- Purpose: a lid over the battery cell in a toy robot. It keeps the cell down on its foam and away from the circuit board above, and ties two cross members into one cradle.
- Datum: the ground under the robot's middle; heights upward.
- Cross members: 6 mm thick, inner faces 37 mm apart. Each has a central through mortise, 16.2 mm wide, from 16.2 to 20.5 mm high.
- Cell: 34 mm between the members and 52 mm the other way, top at 17.5 mm. The last 4.5 mm at one end holds its protection circuit and must not be pressed.
- Circuit board: underside at 25.9 mm, with parts hanging from it.
- Load: the 35 g cell in a fall from a table, taken as 100 g of deceleration, or about 35 N upward.
- 1,000 a year.

Between the cell's top at 17.5 mm and the mortises' upper edge at 20.5 mm there is room for exactly 3 mm, so I use 3 mm birch plywood. A thrown cell then presses the shelf straight against the top of both mortises. That also leaves 5.4 mm under the board for its parts.

The laser cuts a 40 × 37 mm panel with a 16 mm tenon at each end. The tenons run through the full 6 mm of the members, and 0.8 mm chamfers lead them in. They are loose in the mortises, so glue has to tie the members together. The shelf is held up against the mortises' upper edges while it sets, which leaves the spare 1.3 mm of height below the tenons. A width of 40 mm covers most of the cell and stops short of the protection circuit.

Strength isn't the issue: 35 N spread over the 37 mm span gives 35 × 37 / 8 = 162 N mm, and over 40 × 3² / 6 = 60 mm³ that is 2.7 MPa.

CAD program (CadQuery, mm):

```python
"""Cell shelf. z = 0 is its underside, 17.5 mm above the ground; y runs from one cross member to the other."""

import cadquery as cq

PLY = 3  # birch plywood of the frame
THICK = 6
LEAD_IN = 0.8
CROSS_Y = 21.5
SHELF_W, SHELF_TENON = 40, 16


def tips(piece, axis="X"):
    """The corners at both ends of a flat piece, which lead its tenons in."""
    return piece.edges(f"|Z and (<{axis} or >{axis})")


shelf = (
    cq.Workplane("XY")
    .rect(SHELF_W, 2 * CROSS_Y - THICK)
    .extrude(PLY)
    .union(cq.Workplane("XY").rect(SHELF_TENON, 2 * CROSS_Y + THICK).extrude(PLY))
)
shelf = tips(shelf, "Y").chamfer(LEAD_IN)

result = shelf
```
